Three finger levers of a horn turn side by side on one 5 mm rod, and this part carries the rod. The levers' hinge tubes fill 126.4 mm and want under 1 mm of end play. One end of the rod is reduced to an M3 thread with a nut.

The datum is the middle of the levers on the rod's axis. Two posts, 8 mm across and tapped M3, end 12 mm below the axis and 11 mm to one side of it, at +27.1 and −54.9 mm along the rod. Lever hubs have a 6 mm radius, and on the posts' side the lever arms pass down 6.5 mm from the axis. Each lever's return spring rests a leg on this part, 9 mm below the axis and 4.5 mm to the side away from the posts, at +59, +18 and −59 mm along the rod. A hard finger blow puts 40 N on the rod toward the posts and 56 N across. The levers should come off as one unit for service. 600 a year.

A strip with its ends bent up into lugs holds the rod at both ends and lifts off with two screws. I laser cut it from 3 mm brass, bend it, and ream the rod holes in line afterwards, since bending would shift them.

The lugs stand 127.2 mm apart inside, so the levers have 0.8 mm of play. One hole is 5.03 mm and lets the rod through. The other is 3.03 mm: the nut draws the rod's shoulder against that lug, and the levers stay free.

The strip lies 9 mm below the axis, 3 mm clear of the hubs. It is 9 mm wide, which leaves 2 mm to the lever arms and puts its other edge under the spring legs. Two ears reach out 11 mm to the posts, where a screwdriver passes the rod.

The upper lug overhangs its ear by 33.5 mm. With the whole blow on it, the strip sees 40 × 33.5 / 13.5 + 56 × 33.5 / 40.5 = 146 MPa in bending, which hard-rolled brass stands.

The model, in CadQuery:

```python
"""Bridge. A strip with both ends bent up into round lugs. The rod slips through the lug at -x, and its nut draws it against the other.
The origin is on the strip's underside, 12 mm below the middle of the levers on the rod's axis; x runs along the rod, z toward it, and the posts are at -y."""

from math import cos, radians, sin, tan
import cadquery as cq

REAMED = 0.03


def polar(r, angle):
    return cq.Vector(r * cos(radians(angle)), r * sin(radians(angle)))


MIDDLE_Z = 207
VALVE_PITCH = 41
VALVE_Z = [MIDDLE_Z + VALVE_PITCH, MIDDLE_Z, MIDDLE_Z - VALVE_PITCH]
PORT_ANGLE = 40
PORT_FLOOR = 12.4
KNUCKLE_LEAD = 1
KNUCKLE_R = 14
KNUCKLE_CORNER = polar(PORT_FLOOR + KNUCKLE_LEAD + KNUCKLE_R * tan(radians(PORT_ANGLE / 2)), PORT_ANGLE)
LEG = KNUCKLE_CORNER.y
PIVOT_D = 5
HINGE_PLAY = 0.2
HINGE_L, TOP_HINGE_L = VALVE_PITCH - HINGE_PLAY, VALVE_PITCH - HINGE_PLAY + 4
BRIDGE_SCREW_HOLE = 3.4
BRIDGE_W, BRIDGE_T, BRIDGE_R, BRIDGE_DROP = 9, 3, 3, 9
BRIDGE_L = 2 * HINGE_L + TOP_HINGE_L + 4 * HINGE_PLAY
BRIDGE_Z = MIDDLE_Z + (TOP_HINGE_L - HINGE_L) / 2
EAR = 11  # the posts stand so far aside of the rod, where a screwdriver reaches the bridge screws
POST_Z = (VALVE_Z[0] - LEG, VALVE_Z[2] - LEG)
ROD_END_D = 3


def bridge_ears():
    posts = [(z - BRIDGE_Z, -EAR) for z in POST_Z]
    return (
        cq.Workplane("XY")
        .pushPoints([(x, y / 2) for x, y in posts])
        .rect(BRIDGE_W, EAR)
        .extrude(BRIDGE_T)
        .pushPoints(posts)
        .circle(BRIDGE_W / 2)
        .extrude(BRIDGE_T)
        .pushPoints(posts)
        .circle(BRIDGE_SCREW_HOLE / 2)
        .cutBlind(BRIDGE_T)
    )


height = BRIDGE_T + BRIDGE_DROP


def bend_block(grow):
    return (
        cq.Workplane("XY", origin=(0, 0, BRIDGE_T - grow))
        .box(BRIDGE_L + 2 * grow, 2 * BRIDGE_W, 4 * height, centered=(True, True, False))
        .edges("|Y and <Z")
        .fillet(BRIDGE_R + grow)
    )


lug_profile = (
    cq.Workplane("YZ")
    .moveTo(-BRIDGE_W / 2, 0)
    .lineTo(BRIDGE_W / 2, 0)
    .lineTo(BRIDGE_W / 2, height)
    .threePointArc((0, height + BRIDGE_W / 2), (-BRIDGE_W / 2, height))
    .close()
    .moveTo(0, height)
    .circle((ROD_END_D + REAMED) / 2)
    .extrude(BRIDGE_L, both=True)
)
rod_hole = (
    cq.Workplane("YZ", origin=(0, 0, height))
    .circle((PIVOT_D + REAMED) / 2)
    .extrude(-BRIDGE_L)
)

result = (
    bend_block(BRIDGE_T)
    .cut(bend_block(0))
    .intersect(lug_profile)
    .cut(rod_hole)
    .union(bridge_ears())
)
```
